A racing quadcopter needs a cover that holds its camera and video antenna over the boards. Datum: middle of the base plate's top face, nose toward -y, z up, mm.

- Rear supports: two posts, 3.6 across, tops at (±8.5, 24.5, 19), tapped M2 for 7 mm screws.
- Front support: a U-shaped groove, floor at z 2.5, rim up to z 5.6, 1.4 wide; outside at x ±11.25, legs ending at y -33.2, front an arc of radius 55 foremost at y -39.25. Keyways at x ±4.1, 1.8 wide, 0.3 deep.
- Camera 19 x 19 x 8, 12 mm lens, M2 side holes 2 behind its face, tilting 25 to 45 degrees up.
- Boards 27 square, 20 high, centred at (0, 3.5); button at (-2.6, -7.5).
- Upright antenna, 6 mm stem, unscreened.
- Propellers, 50.8 across, at (±39, ±27.1): 1 mm clear.
- 50 N on the roof; top below z 35.
- Outdoors; 6,000 a year.

Polycarbonate lets the antenna's signal through and survives knocks, and 6,000 a year pays for a mould with slides. The wall is 1.2 mm, with a rib along the roof. I estimate 36 MPa under 50 N, against a yield of about 62 MPa; this is to be tested.

The sides are open below a skirt, which lies more than 23 mm above the plate at the boards, so the wide boards pass under it. Two lugs, 19.4 mm apart, hold the camera at y -27.4, z 15.6, and leave 2.7 mm to the propellers before screw heads. The lens opening is an upright oval, for tilting, between two guard ribs.

The antenna's bore is 6.5 mm just under its mouth and widens both ways, so core and cavity both release. Ears with 3.8 mm sockets drop over the posts. The foot is 1.2 mm thick, which leaves 0.1 mm for glue on each side. A chamfer and two tapered keys lead it into the groove.

The part in build123d (millimetres):

```python
"""Pod."""

from functools import cache
from math import acos, atan2, cos, degrees, hypot, radians, sin, tan
from build123d import *

SIDES = (1, -1)
DRAFT = 1
SLOT_DRAFT = 0.6
HOLE_D = 2.2  # M2 clearance to ISO 273, fine
CLEAR_D = 2.4  # ISO 273 medium, in the ears
FIX_X = 8.5
POST_Y = 24.5
POST_D = 3.5
POST_L = 19
KNURL_DEPTH = 0.1  # the knurl on the posts adds this to their diameter
WALL, EDGE_R, ROOT_R = 1.2, 0.5, 0.3
SPINE = [(-39.2, 0), (-39.05, 5.6), (-38.1, 11.5), (-36.3, 17.5), (-33.4, 22.7), (-29.5, 25.8), (-24, 27.6), (-15, 28.4), (0, 28.8), (17, 28.5), (36, 27.5)]  # y, z of the skin's middle line
CROWN_R = 55  # across nose and roof
PLAN_Z = 28  # the height at which the next sizes hold
POD_X = 10.7  # half width; leaves a 19 mm micro camera 19.4 between the lugs
SHOULDER_Y, SHOULDER_R = -13.4, 60
WAIST_X, WAIST_Y, WAIST_R = 7, 2.4, 50
TUBE_Y, TUBE_D, TUBE_BORE = 28.9, 8.5, 6.5
TUBE_NECK_Z = 27  # the bore is narrowest here, just under its mouth, and widens both ways
SEAM_Y, SEAM_R, SEAM_DEPTH = -24.4, 2, 0.04  # the line across the roof where the nose's slide ends
LUG_Y, LUG_Z = -27.4, 15.6
LUG_R, LUG_ANGLE, LUG_FLANK = 2.15, 50, 7.7  # the lug is a rounded wedge, level below: its radius, its angle, and the length of its upper flank
LUG_TIP_Y, LUG_LOW_Z = LUG_Y + LUG_R / tan(radians(LUG_ANGLE / 2)), LUG_Z - LUG_R
CHEEK_Y, STEP_Y = -33.3, 21.1  # the cheeks' rear edge at the foot; the skirts step down to the ears
LUG = [(-31.3, LUG_LOW_Z, 3), (LUG_TIP_Y, LUG_LOW_Z, LUG_R), (LUG_TIP_Y - LUG_FLANK * cos(radians(LUG_ANGLE)), LUG_LOW_Z + LUG_FLANK * sin(radians(LUG_ANGLE)), 1.2)]
SKIRT = [(CHEEK_Y, 5.6, 0), *LUG, (-26, 21.7, 4), (-17.5, 22.4, 6), (-12, 23.7, 12), (20.7, 24.3, 0.4)]
LENS_W, LENS_SIDE, LENS_Z0, LENS_Z1 = 13, 2, 12.8, 26.9  # lens opening: width, straight sides, lower and upper edge
LENS_Y0, LENS_Y1 = -37.8, -27.6  # where those two edges lie
LENS_RISE, LENS_FLARE = 35, 1.5  # degrees; the upper wall leans up so that it ends blunt
GUARD_X, GUARD_T, GUARD_R = 7.5, 1.2, 0.45
GUARD = [(-25.5, 26.5, 0), (-36, 26.3, 2.5), (-39.1, 20.9, 20), (-41.2, 13.6, 1.2), (-37, 9.3, 0), (-33, 19.5, 0)]
BUTTON_X, BUTTON_Y, BUTTON_W, BUTTON_L, BUTTON_R = -2.6, -7.5, 3, 4.2, 0.5
RIB_T, RIB_Z = 1.05, 26  # the rib's thickness and lower edge
EJECTOR_D, EJECTOR_YS = 3, (-12, 20)
MARKS, MARK_H = [(-6.9, -25.2, 4), (-6.2, -8.6, 3), (6.2, -8.6, 3), (3.5, 0.4, 4), (-3.1, 9.6, 2.5)], 0.1  # ejector pads under the roof: x, y, diameter
EAR_D, EAR_RIM, EAR_EDGE_R = 6.1, 1.1, 0.4
EAR_ROOT_X, EAR_FRONT_Y, EAR_REAR_Y = 3.6, 21.7, 30.2
EAR_ROOT_Z, EAR_TIP_Z, EAR_SEAT_Z = 22.4, 21.2, 20.8
SOCKET_BOSS_D, SOCKET_DEPTH = 6, 2.4
SOCKET_D, SOCKET_LEAD = POST_D + KNURL_DEPTH + 0.2, 0.3  # 0.2 clear of the raised knurl
FOOT_Z = 2.5
FOOT_LEAD, FOOT_LEAD_ANGLE = 0.5, 35  # lead-in round the outside of the foot
KEY_X = 4.1
KEY_W = 1.3
KEY_H = 0.3
KEY_TIP_W, KEY_LEAD = 0.5, 1.4  # the keys taper at their lower ends
BUMPER_Y, BUMPER_X, BUMPER_H = -40.7, 12.35, 5.6  # the front support: its foremost y, half width and height
SLOPE = tan(radians(DRAFT))
POD_TOP = PLAN_Z + 2  # clear above the roof
STANDING, HANGING = (Align.CENTER, Align.CENTER, Align.MIN), (Align.CENTER, Align.CENTER, Align.MAX)


def rounded(corners):
    """A face from corners (u, v, radius)."""
    with BuildSketch() as sketch:
        with BuildLine():
            FilletPolyline(*[(u, v) for u, v, _ in corners], radius=[r for _, _, r in corners], close=True)
        make_face()
    face = sketch.face()
    return face if face.normal_at().Z > 0 else -face


def drafted(plan, height, angle=DRAFT):
    """A level face drawn up by height; its walls lean in by angle."""
    with BuildPart() as block:
        extrude(plan, height, dir=(0, 0, 1))
        draft(block.faces().sort_by(Axis.Z)[1:-1], Plane.XY.offset(plan.center().Z), angle)
    return block.part


def tangent_angle(point, centre, radius, way):
    """The angle at which a line from point touches a circle; way 1 is anticlockwise from the point."""
    dx, dy = point[0] - centre[0], point[1] - centre[1]
    return degrees(atan2(dy, dx) + way * acos(radius / hypot(dx, dy)))


def sag(x):
    """How far the crowned face has fallen at x."""
    return x * x / (2 * CROWN_R)


def half_width(z):
    """The outer face of a cheek at height z."""
    return POD_X + (PLAN_Z - z) * SLOPE


@cache
def spine():
    return Edge.make_spline([Vector(0, y, z) for y, z in SPINE], tangents=[Vector(0, SLOPE, 1), Vector(0, *SPINE[-1]) - Vector(0, *SPINE[-2])])


@cache
def nose_y(z):
    """The middle of the nose's outer face at height z."""
    return spine().intersect(Plane.XY.offset(z)).vertex().Y


def on_foot(x, z):
    """A place on the foot's front face."""
    return x, nose_y(FOOT_Z) + sag(x), z


def side_profile(x, depth, stations=32):
    """The section at x of all that lies deeper than depth under nose and roof."""
    steps = [k / stations for k in range(stations + 1)]
    points = [spine() @ t + (spine() % t).cross(Vector(1, 0, 0)) * (depth + sag(x)) + Vector(x, 0, 0) for t in steps]
    first, last = points[0], points[-1]
    curve = Edge.make_spline(points, tangents=[(spine() % t) * spine().length for t in (0, 1)], parameters=steps, scale=False)
    return Face(Wire([curve, *Wire.make_polygon([last, (x, last.Y, first.Z), first], close=False).edges()]))


def pod_plan(inset):
    """The pod's plan at the plate's level, drawn in by inset."""
    grow = PLAN_Z * SLOPE - inset
    waist, radius = (WAIST_X + grow, WAIST_Y), TUBE_D / 2 + grow
    turn = tangent_angle(waist, (0, TUBE_Y), radius, 1)
    with BuildSketch() as plan:
        with BuildLine():
            tail = CenterArc((0, TUBE_Y), radius, turn, 90 - turn)
            FilletPolyline((POD_X + grow, BUMPER_Y), (POD_X + grow, SHOULDER_Y), waist, tail @ 0, radius=[SHOULDER_R + grow, WAIST_R - grow])
            Line((0, BUMPER_Y), (POD_X + grow, BUMPER_Y))
            mirror(about=Plane.YZ)
        make_face()
    return plan.face()


@cache
def pod_body(depth):
    """All that lies deeper than depth under the pod's skin: the skin itself at 0, the room inside at WALL."""
    profiles, plan = [side_profile(x, depth) for x in (-BUMPER_X, 0, BUMPER_X)], pod_plan(depth)
    with BuildPart() as body:
        loft(profiles)
        extrude(plan, POD_TOP, dir=(0, 0, 1), taper=DRAFT, mode=Mode.INTERSECT)
    return body.part


def under_skirt(reach):
    """The side view of all that lies under cheeks and skirts, out to reach behind and below."""
    return rounded([(CHEEK_Y, -reach, 0), *SKIRT, (STEP_Y, POST_L, 0), (reach, POST_L, 0), (reach, -reach, 0)])


def side_opening():
    """What is open in the side view: the room under the skirts, and the hole in the camera's lug."""
    below = under_skirt(SPINE[-1][0])
    with BuildSketch() as opening:
        add(below)
        with Locations((LUG_Y, LUG_Z)):
            Circle(HOLE_D / 2)
    return Plane.YZ * opening.sketch


def lens_section(y):
    """The lens opening at y: a half round below, a half ellipse above."""
    r, low = LENS_W / 2 + (LENS_Y0 - y) * tan(radians(LENS_FLARE)), LENS_Z0 + LENS_W / 2
    high = LENS_Z1 + (LENS_Y1 - y) * tan(radians(LENS_RISE)) - low - LENS_SIDE
    with BuildSketch(Plane.XZ.offset(-y)) as section:
        with BuildLine():
            CenterArc((0, low), r, 180, 180)
            Line((r, low), (r, low + LENS_SIDE))
            EllipticalCenterArc((0, low + LENS_SIDE), r, high, start_angle=0, arc_size=180)
            Line((-r, low + LENS_SIDE), (-r, low))
        make_face()
    return section.sketch.face()


def lens_opening():
    sections = [lens_section(y) for y in (BUMPER_Y, SEAM_Y)]
    with BuildPart() as opening:
        loft(sections, ruled=True)
    return opening.part


def guard_rib():
    """One of the ribs beside the lens, about x = 0; it thins toward the front."""
    profile = Plane.YZ * rounded(GUARD)
    front = BUMPER_Y - GUARD_T
    thin, thick = (GUARD_T / 2 + (y - CHEEK_Y) * tan(radians(SLOT_DRAFT)) for y in (front, SEAM_Y))
    buried = [(Vector(0, *GUARD[-1][:2]) + Vector(0, *GUARD[k][:2])) / 2 for k in (0, -2)]
    with BuildPart() as rib:
        extrude(profile, GUARD_T, both=True)
        with BuildSketch():
            Polygon((thin, front), (thick, SEAM_Y), (-thick, SEAM_Y), (-thin, front), align=None)
        extrude(amount=PLAN_Z, mode=Mode.INTERSECT)
        flanks = rib.faces().sort_by(SortBy.AREA)[-2:]
        fillet([e for flank in flanks for e in flank.edges() if all((e.center() - b).length > GUARD_T for b in buried)], GUARD_R)
    return rib.part


def ear_plan(inset):
    """The ear on the +x side, drawn in by inset."""
    ends, r = [(EAR_ROOT_X, EAR_FRONT_Y + inset), (EAR_ROOT_X, EAR_REAR_Y - inset / cos(radians(30)))], EAR_D / 2 - inset
    start, stop = (tangent_angle(end, (FIX_X, POST_Y), r, way) % 360 for way, end in zip(SIDES, ends))
    with BuildSketch() as plan:
        with BuildLine():
            tip = CenterArc((FIX_X, POST_Y), r, start, (stop - start) % 360)
            Polyline(tip @ 1, ends[1], ends[0], tip @ 0)
        make_face()
    return plan.face()


def ear():
    """The ear on the +x side: a sloping rim round the screw's seat."""
    outer, inner = Pos(0, 0, POST_L) * ear_plan(0), Pos(0, 0, EAR_SEAT_Z) * ear_plan(EAR_RIM)
    tip_x = FIX_X + EAR_D / 2
    with BuildPart() as part:
        extrude(outer, PLAN_Z - POST_L, dir=(0, 0, 1), taper=DRAFT)
        split(bisect_by=Plane((tip_x, 0, EAR_TIP_Z), z_dir=(EAR_ROOT_Z - EAR_TIP_Z, 0, tip_x - EAR_ROOT_X)), keep=Keep.BOTTOM)
        fillet(part.faces().sort_by(Axis.Z)[-1].edges().sort_by(Axis.X)[1:], EAR_EDGE_R)
        extrude(inner, PLAN_Z - POST_L, dir=(0, 0, 1), mode=Mode.SUBTRACT)
        with Locations((FIX_X, POST_Y, POST_L)):
            Cylinder(CLEAR_D / 2, PLAN_Z - POST_L, align=STANDING, mode=Mode.SUBTRACT)
    return part.part


def post_socket():
    """The collar that hangs under an ear and takes the post's top."""
    with BuildPart() as part:
        Cone(SOCKET_BOSS_D / 2 - SOCKET_DEPTH * SLOPE, SOCKET_BOSS_D / 2, SOCKET_DEPTH, align=HANGING)
        Cone(SOCKET_D / 2 + SOCKET_DEPTH * SLOPE, SOCKET_D / 2, SOCKET_DEPTH, align=HANGING, mode=Mode.SUBTRACT)
        chamfer(part.faces().sort_by(Axis.Z)[0].inner_wires()[0].edges(), SOCKET_LEAD)
    return part.part


def crowned(apex_y, half, rear_y, radius):
    """A plan that is closed in front by the nose's arc, with rounded front corners."""
    with BuildSketch() as plan:
        with BuildLine():
            front = ThreePointArc((-half, apex_y + sag(half)), (0, apex_y), (half, apex_y + sag(half)))
            Polyline(front @ 1, (half, rear_y), (-half, rear_y), front @ 0)
        make_face()
        fillet(plan.vertices().group_by(Axis.Y)[0], radius)
    return plan.face()


def foot_key():
    """One of the keys that centre the foot in the groove, about the middle of its lower end."""
    half = [(KEY_TIP_W / 2, 0), (KEY_W / 2, KEY_LEAD), (KEY_W / 2, BUMPER_H - FOOT_Z)]
    with BuildPart() as key:
        with BuildSketch(Plane.XZ):
            Polygon(*half, *[(-x, z) for x, z in reversed(half)], align=None)
        extrude(amount=KEY_H, both=True)
    return key.part


def foot_lead():
    """What is cut from the foot: all under the groove's floor, and a lead-in round its outside."""
    sole = crowned(nose_y(FOOT_Z) + FOOT_LEAD, half_width(FOOT_Z) - FOOT_LEAD, CHEEK_Y - FOOT_LEAD, ROOT_R)
    flare = drafted(Pos(0, 0, FOOT_Z) * sole, BUMPER_H - FOOT_Z, -FOOT_LEAD_ANGLE)
    with BuildPart() as waste:
        with Locations((0, 0, FOOT_Z + 2 * KEY_LEAD)):
            Box(2 * BUMPER_X, -2 * BUMPER_Y, 2 * BUMPER_H, align=HANGING)
        add(flare, mode=Mode.SUBTRACT)
    return waste.part


def roof_fittings():
    """The rib under the roof with its two ejector bosses, and the wall of the antenna tube."""
    mid_wall, rib = pod_body(WALL / 2), drafted(Face.make_rect(RIB_T, TUBE_Y - LENS_Y1), POD_TOP - RIB_Z, -DRAFT)
    tube_r = TUBE_BORE / 2 + WALL
    with BuildPart() as inside:
        with Locations((0, (LENS_Y1 + TUBE_Y) / 2, RIB_Z)):
            add(rib)
        with Locations(*[(0, y, RIB_Z) for y in EJECTOR_YS]):
            Cone(EJECTOR_D / 2, EJECTOR_D / 2 + (POD_TOP - RIB_Z) * SLOPE, POD_TOP - RIB_Z, align=STANDING)
        with Locations((0, TUBE_Y, POST_L)):
            Cone(tube_r, tube_r + (POD_TOP - POST_L) * SLOPE, POD_TOP - POST_L, align=STANDING)
        add(mid_wall, mode=Mode.INTERSECT)
    return inside.part


def ejector_pads():
    """The round pads under the roof on which the ejector pins push."""
    mid_wall, below = pod_body(WALL / 2), pod_body(WALL + MARK_H)
    with BuildPart() as pads:
        for x, y, diameter in MARKS:
            with Locations((x, y, POST_L)):
                Cylinder(diameter / 2, POD_TOP - POST_L, align=STANDING)
        add(mid_wall, mode=Mode.INTERSECT)
        add(below, mode=Mode.SUBTRACT)
    return pads.part


def antenna_bore():
    """The antenna's bore, about its axis."""
    lean = tan(radians(SLOT_DRAFT))
    with BuildPart() as bore:
        with BuildSketch(Plane.XZ):
            Polygon((0, POD_TOP), (0, POST_L), *[(TUBE_BORE / 2 + abs(z - TUBE_NECK_Z) * lean, z) for z in (POST_L, TUBE_NECK_Z, POD_TOP)], align=None)
        revolve(axis=Axis.Z)
    return bore.part


def roof_seam():
    """A fine, round-bottomed line across the roof, just behind the nose slide."""
    at = spine().param_at_point(spine().intersect(Plane.XZ.offset(-SEAM_Y - SEAM_R / 4)).vertex())
    out = Vector(1, 0, 0).cross(spine() % at)
    with BuildPart() as seam:
        with BuildLine():
            path = ThreePointArc(*[spine() @ at + Vector(x, 0, 0) + out * (SEAM_R - SEAM_DEPTH - sag(x)) for x in (-POD_X, 0, POD_X)])
        with BuildSketch(Plane(path @ 0, x_dir=spine() % at, z_dir=path % 0)):
            Circle(SEAM_R)
        sweep()
    return seam.part


def blended(depth, radius):
    """The body at that depth, with the edges between roof and sides rounded."""
    body = pod_body(depth)
    crest = body.faces().filter_by(GeomType.BSPLINE).sort_by(SortBy.AREA)[-1]
    return body.fillet(radius, crest.edges().sort_by(Axis.Z)[1:])


@cache
def make_pod():
    skin, room, fittings, seam = blended(0, EDGE_R), blended(WALL, ROOT_R), roof_fittings(), roof_seam()
    opening, lens, guard, right_ear, socket = side_opening(), lens_opening(), guard_rib(), ear(), post_socket()
    pads, key, lead, bore = ejector_pads(), foot_key(), foot_lead(), antenna_bore()
    with BuildPart() as pod:
        # Skin, with the guard ribs and the ears blended in
        add(skin)
        with Locations(*[(side * GUARD_X, 0) for side in SIDES]):
            add(guard)
        fillet(pod.edges(Select.NEW), ROOT_R)
        add([right_ear, right_ear.mirror(Plane.YZ)])
        fillet([edge for edge in pod.edges(Select.NEW) if edge.center().Z > POST_L + ROOT_R / 2], ROOT_R)
        add(seam, mode=Mode.SUBTRACT)
        # Shell, open at the sides and for the lens
        add(room, mode=Mode.SUBTRACT)
        add(fittings)
        add(pads)
        extrude(opening, BUMPER_X, both=True, mode=Mode.SUBTRACT)
        add(lens, mode=Mode.SUBTRACT)
        with Locations(*[(side * FIX_X, POST_Y, POST_L) for side in SIDES]):
            add(socket)
        # Foot, with two keys and a lead-in
        with Locations(*[on_foot(side * KEY_X, FOOT_Z) for side in SIDES]):
            add(key)
        add(lead, mode=Mode.SUBTRACT)
        # The antenna's bore, and the small opening in the roof
        with Locations((0, TUBE_Y)):
            add(bore, mode=Mode.SUBTRACT)
        with BuildSketch(Plane.XY.offset(POD_TOP)):
            with Locations((BUTTON_X, BUTTON_Y)):
                RectangleRounded(BUTTON_W, BUTTON_L, BUTTON_R)
        extrude(amount=RIB_Z - POD_TOP, taper=DRAFT, mode=Mode.SUBTRACT)
    return pod.part


result = make_pod()
```
